Please design the part that keeps a motor's rear bearing in its seat. An encoder reads the shaft just behind it over a small gap, so the bearing must not creep.

Take the floor of the housing's round recess as datum. The recess is 38.2 mm across and 1.2 mm deep. The bearing, 28 mm outside, stands 0.2 mm above that floor; its inner ring, 17.1 mm across, turns, and a 15 mm hub stands on it. Three M2.5 threads lie at radius 16.5, at 90, 205 and 335°. Three feet of an encoder holder, 4.7 mm across, stand on the same floor at radius 16.7, at 35, 145 and 270°. The holder's underside is 3.5 mm above the floor, and screw heads need 1.4 mm of this.

The bearing pushes outward with 158 N. The place is dry and warm. 100,000 a year.

A flat ring does the job, so it is stamped from 1.2 mm DC01 and zinc plated. Each screw sees 158 / 3 = 53 N from the bearing.

The ring is 38 mm across and drops into the recess with 0.1 mm all round. Because the bearing stands 0.2 mm proud, the ring lands on it first and clamps it. Its bore is 24.6 mm: it covers the outer ring by 1.7 mm and stays well clear of the inner ring and the hub.

The holder's feet need the recess floor, so three notches 5.1 mm wide open to the rim at their angles. They reach in to a radius of 14.15 mm, just outside the bearing, and leave the clamping edge whole.

With the plate on the bearing, the screw heads end 2.8 mm above the floor, under the holder's 3.5 mm.

The part in FreeCAD (millimetres):

```python
"""Bearing retainer. z = 0 is its underside, which lies on the bearing, 0.2 above the recess floor."""

import math
import FreeCAD as App
import Part
from FreeCAD import Vector

RECESS_D = 38.2
RETAINER_SCREW_R, RETAINER_ANGLES = 16.5, (90, 205, 335)
RETAINER_T, RETAINER_BORE, RETAINER_HOLE = 1.2, 24.6, 2.7
HOLDER_SCREW_R = 16.7
HOLDER_ANGLES = (35, 145, 270)
POST_D = 4.7


def polar(radius, degrees):
    return radius * math.cos(math.radians(degrees)), radius * math.sin(math.radians(degrees))


def circle_of(radius, angles):
    return [polar(radius, angle) for angle in angles]


RETAINER_POINTS = circle_of(RETAINER_SCREW_R, RETAINER_ANGLES)

retainer = Part.makeCylinder(RECESS_D / 2 - 0.1, RETAINER_T)
cutters = [Part.makeCylinder(RETAINER_BORE / 2, RETAINER_T)]
for x, y in RETAINER_POINTS:
    cutters.append(Part.makeCylinder(RETAINER_HOLE / 2, RETAINER_T, Vector(x, y, 0)))

# notches for the encoder holder's feet, open at the rim
notch_r = (POST_D + 0.4) / 2
sides = Part.makePolygon([
    Vector(HOLDER_SCREW_R, -notch_r, 0),
    Vector(HOLDER_SCREW_R + 4, -notch_r, 0),
    Vector(HOLDER_SCREW_R + 4, notch_r, 0),
    Vector(HOLDER_SCREW_R, notch_r, 0),
])
end = Part.Arc(
    Vector(HOLDER_SCREW_R, notch_r, 0),
    Vector(HOLDER_SCREW_R - notch_r, 0, 0),
    Vector(HOLDER_SCREW_R, -notch_r, 0),
).toShape()
notch = Part.Face(Part.Wire(sides.Edges + [end])).extrude(Vector(0, 0, RETAINER_T))
for angle in HOLDER_ANGLES:
    cutters.append(notch.rotated(Vector(0, 0, 0), Vector(0, 0, 1), angle))

for cutter in cutters:
    retainer = retainer.cut(cutter)

result = retainer.removeSplitter()
Part.show(result)
```
